A soft foot for the end of a quadcopter's landing bar. Measure outwards from the craft's centre and upwards from the floor.

The bar is 6.2 mm wide and 3 mm thick, with its underside at 12 mm and its end at 58 mm. It keeps that width for its last 11 mm. Both edges have a notch 0.4 mm deep and 1.5 mm in radius at 53.5 mm. The foot goes on by hand, must not drop off in flight, and has to come off again when worn.

A hard landing puts 50 N on it, on concrete or wet grass. It also leads a 2 mm receiver aerial outwards, away from the body, with somewhere to tie it. Make 600 a year.

It has to stretch over the bar, grip it and take knocks, so it is TPU. The grip depends on tenths of a millimetre, so I mould it. The halves part along the middle with 1 degree of draft, and one slide forms the socket and the aerial's channel.

The socket is 6.1 x 2.9 mm, 0.1 mm smaller than the bar each way, and 10 mm deep. Its mouth is flared 0.4 mm to start the bar. Two beads, 0.4 mm high, drop into the bar's notches and keep the foot on, yet give way to a firm pull.

The sole is well rounded and meets the floor just beyond the bar's end. The foot runs from 48 to 65.5 mm and is 20.3 mm high, which leaves room for the aerial's channel above the socket. A 2 mm channel would have no clearance: a limp 2 mm aerial will not push freely through 16 mm of clinging TPU. So the channel is 2.4 mm wide, which still leaves a wall of 1.35 mm above the socket. Two slots below the socket take cable ties.

CAD program (CadQuery, mm):

```python
"""Foot."""

import math

import cadquery as cq

PLATE_T = 3
BELLY_Z = 9
CROSSBAR_Z = BELLY_Z + PLATE_T
CROSSBAR_X, CROSSBAR_W = 58, 6.2
FOOT_X, FOOT_END_X, FOOT_H, FOOT_EAVE_Z = 48, 65.5, 20.3, 16
FOOT_W, FOOT_END_W, FOOT_RIDGE_W, FOOT_R, FOOT_SOLE_X = 9, 5.2, 3.4, 5.7, 57
FOOT_SOLE_W, FOOT_LEDGE_Z, FOOT_DRAFT, FOOT_EDGE_R = 6, 11.3, 1, 2
FOOT_SQUEEZE, FOOT_LEAD = 0.1, 0.4  # the socket goes on by hand
FOOT_BEAD_X, FOOT_BEAD_R, FOOT_BEAD_H = 53.5, 1.5, 0.4  # two beads in the foot sit in notches of the crossbar
FOOT_TIE_X, FOOT_TIE_Z, FOOT_TIE = (53, 59), 9.7, (2.8, 2)
AERIAL_D, AERIAL_PLAY, AERIAL_Z = 2, 0.4, 17.5  # with this play a limp aerial pushes through


def outline(corners):
    """A face through corners (x, y, radius), each rounded by its radius."""
    points = [c[:2] for c in corners]
    face = cq.Sketch().polygon(points + points[:1])
    for x, y, r in corners:
        if r:
            face = face.reset().vertices(cq.selectors.NearestToPointSelector((x, y, 0))).fillet(r)
    return face.reset()


def about_x(corners):
    """The corners and their mirror image in the x axis."""
    return corners + [(x, -y, r) for x, y, r in reversed(corners) if y]


def about_y(corners):
    return corners + [(-x, y, r) for x, y, r in reversed(corners) if x]


def foot_body():
    """The +x foot before its holes; it parts at y = 0."""
    side = [(FOOT_X, 10.8, 1), (FOOT_SOLE_X, 0, FOOT_R), (FOOT_END_X, 0, FOOT_R), (FOOT_END_X, FOOT_H, 2.5), (FOOT_X + 4, FOOT_H, 1), (FOOT_X, FOOT_EAVE_Z, 1)]
    plan = about_x([(FOOT_X - 1, FOOT_W / 2, 0), (CROSSBAR_X, FOOT_W / 2, 10), (FOOT_END_X - 0.1, FOOT_END_W / 2, FOOT_EDGE_R)])
    gable = about_y([(FOOT_SOLE_W / 2, -0.3, FOOT_EDGE_R + 0.5), (FOOT_W / 2 - 0.7, FOOT_LEDGE_Z - 0.7, 0), (FOOT_W / 2 + 0.1, FOOT_LEDGE_Z, 0), (FOOT_W / 2 + 0.1, FOOT_EAVE_Z - 0.5, 0), (FOOT_RIDGE_W / 2, FOOT_H + 0.1, 0)])
    return (
        cq.Workplane("XZ")
        .placeSketch(outline(side))
        .extrude(FOOT_W / 2, taper=FOOT_DRAFT)  # draft
        .mirror("XZ", union=True)
        .intersect(cq.Workplane("XY", origin=(0, 0, -1)).placeSketch(outline(plan)).extrude(FOOT_H + 2))
        .intersect(cq.Workplane("YZ").placeSketch(outline(gable)).extrude(FOOT_END_X + 1))
    )


def foot_cores(start):
    """The socket that grips the crossbar, and the channel for an aerial, from x = start."""
    width, height = CROSSBAR_W - FOOT_SQUEEZE, PLATE_T - FOOT_SQUEEZE
    bead_y = width / 2 + FOOT_BEAD_R - FOOT_BEAD_H
    socket_plane = cq.Workplane("YZ", origin=(start, 0, CROSSBAR_Z + PLATE_T / 2))
    beads = (
        cq.Workplane("XY")
        .pushPoints([(FOOT_BEAD_X, bead_y), (FOOT_BEAD_X, -bead_y)])
        .circle(FOOT_BEAD_R)
        .extrude(FOOT_H)
    )
    socket = socket_plane.rect(width, height).extrude(CROSSBAR_X - start).cut(beads)
    mouth = (
        cq.Workplane("YZ", origin=(start, 0, CROSSBAR_Z + PLATE_T / 2))
        .rect(width + 2 * FOOT_LEAD, height + 2 * FOOT_LEAD)
        .extrude(FOOT_X + FOOT_LEAD - start)
        .faces(">X")
        .chamfer(FOOT_LEAD)
    )
    channel = (
        cq.Workplane("YZ", origin=(start, 0, AERIAL_Z))
        .circle((AERIAL_D + AERIAL_PLAY) / 2)
        .extrude(FOOT_END_X + 1 - start)
    )
    return socket.union(mouth).union(channel)


foot = foot_body().cut(foot_cores(FOOT_X - 1))

# for cable ties round the aerial
tie_flare = 2 * FOOT_W * math.tan(math.radians(FOOT_DRAFT))
for x in FOOT_TIE_X:
    tie = (
        cq.Workplane("XZ", origin=(x, 0, FOOT_TIE_Z))
        .rect(*FOOT_TIE)
        .workplane(offset=FOOT_W)
        .rect(FOOT_TIE[0] + tie_flare, FOOT_TIE[1] + tie_flare)
        .loft()
    )
    foot = foot.cut(tie).cut(tie.mirror("XZ"))

result = foot
```
